Design the clear cover that creeps anticlockwise over a fly trap's fixed bait disc, roofs a feeding fly and sweeps it into the central well. Datum: axis, table z = 0, angles anticlockwise from above, mm.

- Disc top z 60. Five rows of 13 fins, radii 39.5 to 81.5, pitch 3.5, 1.3 thick at the root, tops z 68.5; outer fins lie clockwise of inner ones.
- Rim: radius 81.2 to 87, top z 61.5.
- Well: radius 34.5; five vanes, tops z 69.8.
- The well's floor turns with the cover. Its fly hole spans 190° to 259°; a vane must always part it from the way in.
- Spindle: D end 7.4 across, flat 2.5 from the axis facing 155°, from a collar at z 57.5 to z 71.5. Its sprung barb catches above z 69.8.
- Hub round the spindle: bore 11.6 at z 56, 11.9 at z 69.8.

Flies need 8 clear; gaps behind them 3 at most. Stall torque 1.2 N m. Top below z 80.

Users should see the catch and flies should see daylight, so this is SAN from a polished injection mould, mostly 1.5 mm thick.

The wing's underside is at z 69.5: 9.5 mm above the disc for the fly and 1 mm above the fins. Twelve teeth hang midway between the fin circles, 1.25 mm thick at the root, with about 0.6 mm on each side. The outer teeth lead, against the slant of the fins, so the gap closes from the outside inward. A longer thirteenth tooth rides on the rim and keeps the wing level. At the comb's even pitch, on radius 83.25, it would leave 3.3 mm to the outer leg, 0.3 over the limit. So it stands 0.4 mm further out, on radius 83.65, which leaves 2.9 mm to the leg and 2.9 mm to the twelfth tooth.

A skirt shuts the well except for a door from −4° to 64°. That is at least 96° from the hole, more than the 72° between vanes. A lip at the door's edge leaves at most 2.5 mm to the first tooth.

The sleeve is 11.6 mm across, as thick as the hub allows, because it takes the stall through its D socket. Its foot rests on the collar, and the barb clicks over the floor of a recess in the roof.

The model, in FreeCAD:

```python
"""Cover."""

import math
import FreeCAD as App
import Part
from FreeCAD import Vector

WALL = 1.5
DRAFT = 0.6
PLAY = 0.3
SLIP = 0.1
RING_R = 90
STEP_R = 87
RING_TOP = 61.5
RIM_SPAN = STEP_R - 13, RING_R + 5  # radii between which all features of the rim lie
FIN_R = 39.5
FIN_PITCH = 3.5
RAKE = 0.7  # how far the leading end of a fin or comb tooth leans back
BEVEL, LAND = 25, 0.5  # that end is bevelled on its inner side, and sheds toward the well
THRUST_Z = 56
KEY_D = 7.4
KEY_FLAT = 2.5
FLAT_ANGLE = 155
COLLAR_TOP = THRUST_Z + WALL
ROOF_R, ROOF_Z, BRIM_R, WING_Z, WING_STEP = 36.5, 72, 38, 69.5, 0.4
SCREEN_R, SCREEN_Z, DOOR = 35.4, 60.7, (-4, 64)  # the skirt round the well, and the angles of its opening
ENTRY_EDGE, COMB_EDGE = ((-38, 0), (-33, 38.5), (-20, 63), (-3, 78)), ((63, 50.5), (64, 33), (49.5, -2), (34, -16.5))
CREASE_AT, CREASE_R = (31, -10), 59  # arc along which the wing steps up
PIN_MARKS = ((44, 130), (67, 99), (45, 66), (82, 66), (68, 48), (57, 32), (41, 14))  # ejector marks, radius and angle
COMB_ANGLES, COMB_L, SKID_L = (-2, 6, 12, 17, 21.5, 25.5, 29.5, 33.5, 37.5, 42, 47, 52, 56), 9, 18  # the last tooth is the skid
COMB_Z, COMB_ROOT, COMB_TIP = 61, 1.25, 1
SKID_OUT = 0.4  # how far the skid stands outside the comb's even pitch, so that no fly slips between it and the leg
DIMPLE_D, DIMPLE_Z, SLEEVE_D = 10, 69.8, 11.6
LEG_ANGLE, LEG_W, LEG_R, LEG_TAPER = 63, 43, 88.5, 3
LEG_Z = 60.5  # the leg hangs free beside the rim


def polar(r, angle):
    return r * math.cos(math.radians(angle)), r * math.sin(math.radians(angle))


def lean(height, angle=DRAFT):
    return height * math.tan(math.radians(angle))


def polygon(points):
    """A flat outline; a third number rounds that corner."""
    corners = [Vector(p[0], p[1], 0) for p in points]
    runs = []
    for i, p in enumerate(points):
        corner = corners[i]
        if len(p) == 2:
            runs.append([corner])
            continue
        radius = p[2]
        back = (corners[i - 1] - corner).normalize()
        ahead = (corners[(i + 1) % len(corners)] - corner).normalize()
        half = back.getAngle(ahead) / 2
        reach = radius / math.tan(half)
        middle = corner + (back + ahead).normalize() * (radius / math.sin(half) - radius)
        runs.append([corner + back * reach, middle, corner + ahead * reach])
    edges = []
    for i, run in enumerate(runs):
        edges.append(Part.LineSegment(runs[i - 1][-1], run[0]).toShape())
        if len(run) == 3:
            edges.append(Part.Arc(*run).toShape())
    return Part.Face(Part.Wire(edges))


def spline(points):
    curve = Part.BSplineCurve()
    curve.interpolate(points)
    return curve.toShape()


def spun(body, angle):
    """A body turned about z."""
    return body.rotated(Vector(0, 0, 0), Vector(0, 0, 1), angle)


def turned(*points, arc=360):
    """A section (r, z) revolved about z; a part turn is centred on +x."""
    section = polygon(points).rotated(Vector(0, 0, 0), Vector(1, 0, 0), 90)
    body = section.revolve(Vector(0, 0, 0), Vector(0, 0, 1), arc)
    return spun(body, -arc / 2) if arc < 360 else body


def radial(start, end, *points):
    """A side view (y, z) drawn out along x."""
    side = polygon(points).rotated(Vector(0, 0, 0), Vector(1, 1, 1), 120)
    return side.translated(Vector(start, 0, 0)).extrude(Vector(end - start, 0, 0))


def tapered(start, end, z0, width0, z1, width1):
    """A radial slab whose width changes with height."""
    return radial(start, end, (-width0 / 2, z0), (width0 / 2, z0), (width1 / 2, z1), (-width1 / 2, z1))


def blade(r, z0, root, z1, tip, *side):
    """A fin or comb tooth: a tapered arc about the axis, trimmed to its side view, which starts at the root of its leading end."""
    point = r + root / 2 - LAND
    body = turned((r - root / 2, z0), (r + root / 2, z0), (r + tip / 2, z1), (r - tip / 2, z1), arc=40)
    body = body.common(radial(r - 5, r + 2, *side))
    bevel = [Vector(point + lean(1, BEVEL), 1, z0), Vector(point - 3, 1, z0), Vector(point - lean(4, BEVEL), -4, z0)]
    outline = Part.makePolygon([*bevel, bevel[0]])
    slant = Vector((tip - root) / 2, -RAKE, z1 - z0)
    return body.cut(spun(Part.Face(outline).extrude(slant), math.degrees(math.asin(side[0][0] / r))))


def key(root, tip, play=0):
    """A drafted D end of the spindle; with play, its socket."""
    r, flat = KEY_D / 2 + play, KEY_FLAT + play
    draft = lean(tip - root)
    shaft = Part.makeCone(r, r - draft, tip - root, Vector(0, 0, root))
    keep = radial(-KEY_D, KEY_D, (-KEY_D, root), (flat, root), (flat - draft, tip), (-KEY_D, tip))
    return shaft.common(spun(keep, -90))


top, sleeve, lip = WING_Z + WALL, SLEEVE_D / 2, FIN_R - FIN_PITCH / 2 + COMB_TIP / 2
half = math.degrees(math.asin(LEG_W / 2 / LEG_R))
entry = [Vector(*p, WING_Z) for p in (*ENTRY_EDGE, polar(LEG_R, LEG_ANGLE + half))]
comb = [Vector(*p, WING_Z) for p in (polar(LEG_R, LEG_ANGLE - half), *COMB_EDGE)]
outer = Part.Arc(entry[-1], Vector(*polar(LEG_R, LEG_ANGLE), WING_Z), comb[0]).toShape()
inner = Part.makePolygon([comb[-1], Vector(0, 0, WING_Z), entry[0]])
wing = Part.Face(Part.Wire([spline(entry), outer, spline(comb), *inner.Edges])).extrude(Vector(0, 0, WALL))

# the skirt that shuts the well but for one opening
screen = turned((SCREEN_R + 0.1, SCREEN_Z), (SCREEN_R + WALL - 0.1, SCREEN_Z), (SCREEN_R + WALL, WING_Z), (SCREEN_R, WING_Z))
door = 2 * polar(SCREEN_R + WALL / 2, (DOOR[1] - DOOR[0]) / 2)[1]
# a lip at the comb's end of the door shuts the lane beside the first fin
screen = screen.fuse(
    turned((SCREEN_R + 1, SCREEN_Z), (lip, SCREEN_Z), (lip + 0.1, WING_Z), (SCREEN_R + 1, WING_Z)).common(
        radial(0, BRIM_R, (-door / 2 - WALL, SCREEN_Z), (0, SCREEN_Z), (0, WING_Z), (-door / 2 - WALL - 0.1, WING_Z))
    )
)
screen = spun(screen.cut(tapered(0, BRIM_R, SCREEN_Z, door + 0.6, WING_Z, door)), sum(DOOR) / 2)

cover = wing.fuse(Part.makeCylinder(BRIM_R - 0.1, WALL, Vector(0, 0, WING_Z)))
crease = Part.makeCylinder(CREASE_R, WING_STEP, Vector(*CREASE_AT, top))
cover = cover.fuse(wing.translated(Vector(0, 0, WALL)).common(crease))
cover = cover.fuse(turned((0, top), (ROOF_R + 0.1, top), (ROOF_R, ROOF_Z, 0.4), (0, ROOF_Z)))
cover = cover.cut(turned((0, WING_Z), (SCREEN_R, WING_Z), (SCREEN_R - 0.6, ROOF_Z - WALL), (0, ROOF_Z - WALL)))
cover = cover.fuse(screen)
cover = cover.fuse(
    turned((0, COLLAR_TOP), (sleeve - lean(ROOF_Z - WALL - COLLAR_TOP), COLLAR_TOP, 0.4), (sleeve, ROOF_Z - WALL), (0, ROOF_Z - WALL))
)
cover = cover.cut(spun(key(COLLAR_TOP, DIMPLE_Z, SLIP), FLAT_ANGLE))
cover = cover.cut(turned((0, DIMPLE_Z), (KEY_D / 2 + PLAY, DIMPLE_Z), (DIMPLE_D / 2, ROOF_Z), (0, ROOF_Z)))  # the barb clicks over its floor
for mark in PIN_MARKS:
    cover = cover.cut(Part.makeCylinder(2.8, 0.2, Vector(*polar(*mark), WING_Z)))

for k, angle in enumerate(COMB_ANGLES):  # one tooth between each two fins; the skid's heel rides on the rim and holds the wing level
    half, heel, toe, out = (SKID_L / 2, RING_TOP, RING_TOP + 0.6, SKID_OUT) if angle == COMB_ANGLES[-1] else (COMB_L / 2, COMB_Z, COMB_Z, 0)
    side = (half, WING_Z + 0.3), (-half, WING_Z + 0.3), (RAKE - half, heel, 1), (half - RAKE, toe, 1)
    tooth = blade(FIN_R + (k + 0.5) * FIN_PITCH + out, WING_Z + 0.3, COMB_ROOT, heel - 0.1, COMB_TIP, *side)
    cover = cover.fuse(spun(tooth, angle))

draft = lean(WING_Z - LEG_Z)
leg = turned(
    (LEG_R - WALL + draft, LEG_Z, 0.6),
    (LEG_R - draft, LEG_Z),
    (LEG_R, WING_Z),
    (LEG_R - 2 * WALL, WING_Z),
    (LEG_R - WALL, WING_Z - WALL, 2),
    arc=40,
).common(tapered(*RIM_SPAN, LEG_Z, LEG_W - 2 * lean(WING_Z - LEG_Z, LEG_TAPER), WING_Z, LEG_W))
cover = cover.fuse(spun(leg, LEG_ANGLE))

result = cover.removeSplitter()
Part.show(result)
```
